An undersea survey vehicle keeps its battery in a dry tube, closed by this part at each end. Four are needed a year.
- Tube: 914 mm outside; seat bored to 862 mm, 32 mm deep, with a 30 degree lead-in; eight M10 threads on an 888 mm circle.
- Outside, a frame plate is held by eight M12 screws on an 800 mm circle, the first 22.5 degrees from the top.
- Inside, the battery rack's end disc is held by M10 screws at (±330, 150), (±250, -325) and (±150, -325) mm from the centre, y up. Only the forward cap holds the rack; the aft one has the same threads, unused.
- One M24 connector sits 310 mm above the centre, with an M16 fitting 90 mm to each side.
- Sea pressure is 3.0 MPa. Inside pressure can exceed it by 0.2 MPa before a relief valve opens.
- It must seal in sea water and come off for service.

Depth sets the thickness. I make the cap flat, from 6061-T6 plate: a 50 mm flange and a 30 mm spigot, 80 mm together. As a simply supported disc it sees 1.24 x 3.0 x (431 / 80)² = 108 MPa. A domed cap would be lighter, but would need forming and leave no flat face for frame and fittings.

The sea presses the flange on the tube's end, so the screws work mainly against inside pressure: 117 kN over eight M10, or 15 kN each. Their heads are sunk 12 mm.

The spigot has 0.3 mm of play on diameter and two grooves for 5 mm O-rings. With 4.0 mm between groove floor and seat, each ring is squeezed by about a fifth; the second backs up the first. A 1 mm chamfer starts the spigot in the seat. All fixing threads are blind, so only the three sealed ports lead into the dry space.

The flange is flush with the tube and two O-rings grip the spigot, so a plain flange would leave nothing to push the cap off for service. Four M10 jacking threads therefore go through it, 90 degrees apart on the 888 mm circle and midway between cap screws, so that their screws press on the tube's end outside the seals. The frame plate covers them and comes off first, and an M16 fitting is eased to level the pressure before the cap screws are slackened. Fully threaded M10 x 80 screws then reach 30 mm past the flange, the spigot's whole length. Once the spigot is out, nothing on the tube carries the cap's 135 kg, so before the cap screws come out it is hung from a hoist by swivel eye bolts in the two uppermost M12 threads.

The model, in FreeCAD:

```python
"""Battery cap."""

import math
import FreeCAD as App
import Part
from FreeCAD import Vector

SPIGOT, SPIGOT_PLAY = 30, 0.3
GROOVES, GROOVE_W, GROOVE_DEPTH = (6, 17.5), 6.5, 3.85
SEAT_STOCK = 4
BATTERY_D = 914
BATTERY_WALL = 30
BATTERY_FLANGE = 50
BATTERY_SEAT = BATTERY_D - 2 * (BATTERY_WALL - SEAT_STOCK)
BATTERY_CIRCLE = 888
BATTERY_SCREWS = 8
BATTERY_MOUNT = 800
BATTERY_PORTS = [(x, 310) for x in (-90, 0, 90)]  # the middle one is M24
BATTERY_RAIL_AT = (200, -325)
BATTERY_DISC_REACH = 50
BATTERY_DISC_SCREWS = [(side * x, y) for side in (1, -1) for x, y in ((330, 150), *[(BATTERY_RAIL_AT[0] + way * BATTERY_DISC_REACH, BATTERY_RAIL_AT[1]) for way in (1, -1)])]
THREAD = {3: (0.5, 3.4, 5.5), 4: (0.7, 4.5, 7), 5: (0.8, 5.5, 8.5), 6: (1, 6.6, 10), 8: (1.25, 9, 13), 10: (1.5, 11, 16), 12: (1.75, 13.5, 18), 16: (2, 17.5, 24), 24: (3, 26, 36)}
FLIP = App.Rotation(Vector(1, 0, 0), 180)


def polar(r, angle):
    return r * math.sin(math.radians(angle)), r * math.cos(math.radians(angle))


def circle(d, count, start=0):
    return [polar(d / 2, start + 360 * k / count) for k in range(count)]


def tops(points, z):
    return [App.Placement(Vector(x, y, z), App.Rotation()) for x, y in points]


def bottoms(points, z=0):
    return [App.Placement(Vector(x, y, z), FLIP) for x, y in points]


def turned(points):
    """The solid of revolution about Z of a closed profile."""
    face = Part.Face(Part.makePolygon([*points, points[0]]))
    return face.revolve(Vector(0, 0, 0), Vector(0, 0, 1), 360)


def cutter(*wall):
    """A hole's room, from the (radius, z) points of its wall; its mouth is on z = 0."""
    return turned([Vector(*polar(r, 40), z) for r, z in [(0, 1), *wall]])


def tapped(m, depth):
    """A blind thread, drilled three pitches deeper."""
    core, end = (m - THREAD[m][0]) / 2, depth + 3 * THREAD[m][0]
    return cutter((m / 2, 1), (m / 2, -depth), (core, -depth), (core, -end), (0, -end - 0.6 * core))


def threaded(m, depth):
    """A thread right through."""
    return cutter((m / 2, 1), (m / 2, -depth - 1), (0, -depth - 1))


def counterbored(m, depth, sink):
    hole, head = THREAD[m][1] / 2, (THREAD[m][2] + 2) / 2
    return cutter((head, 1), (head, -sink), (hole, -sink), (hole, -depth - 1), (0, -depth - 1))


def port(m, thread, depth):
    """A thread for a fitting, with its core hole right through."""
    core = (m - THREAD[m][0]) / 2
    return cutter((m / 2, 1), (m / 2, -thread), (core, -thread), (core, -depth - 1), (0, -depth - 1))


def holes(tool, places):
    return [tool.transformed(place.toMatrix()) for place in places]


def groove_root(seat):
    return seat - SPIGOT_PLAY - 2 * GROOVE_DEPTH


def cap(d, seat, flange, screw_circle, screws, ports, power):
    """The flange seats on z = 0; the spigot, with two O-ring grooves, hangs below. The rings are stretched 2% into them."""
    r, root = (seat - SPIGOT_PLAY) / 2, groove_root(seat) / 2
    grooves = [p for z in GROOVES[::-1] for p in ((r, -z - GROOVE_W), (root, -z - GROOVE_W), (root, -z), (r, -z))]
    profile = [(0, -SPIGOT), (r - 1, -SPIGOT), (r, -SPIGOT + 1), *grooves, (r, 0), (d / 2, 0), (d / 2, flange), (0, flange)]
    lid = turned([Vector(x, 0, z) for x, z in profile])
    return lid.cut([
        *holes(counterbored(10, flange, 12), tops(circle(screw_circle, screws), flange)),
        *holes(port(16, 24, flange + SPIGOT), tops([p for p in ports if p != power], flange)),
        *holes(port(24, 30, flange + SPIGOT), tops([power], flange)),
    ])


lid = cap(BATTERY_D, BATTERY_SEAT, BATTERY_FLANGE, BATTERY_CIRCLE, BATTERY_SCREWS, BATTERY_PORTS, BATTERY_PORTS[1])
lid = lid.cut([
    *holes(tapped(12, 28), tops(circle(BATTERY_MOUNT, 8, 22.5), BATTERY_FLANGE)),
    *holes(tapped(10, 22), bottoms(BATTERY_DISC_SCREWS, -SPIGOT)),
    *holes(threaded(10, BATTERY_FLANGE), tops(circle(BATTERY_CIRCLE, 4, 22.5), BATTERY_FLANGE)),  # for jacking the cap off the tube's end
])

result = lid
Part.show(result)
```
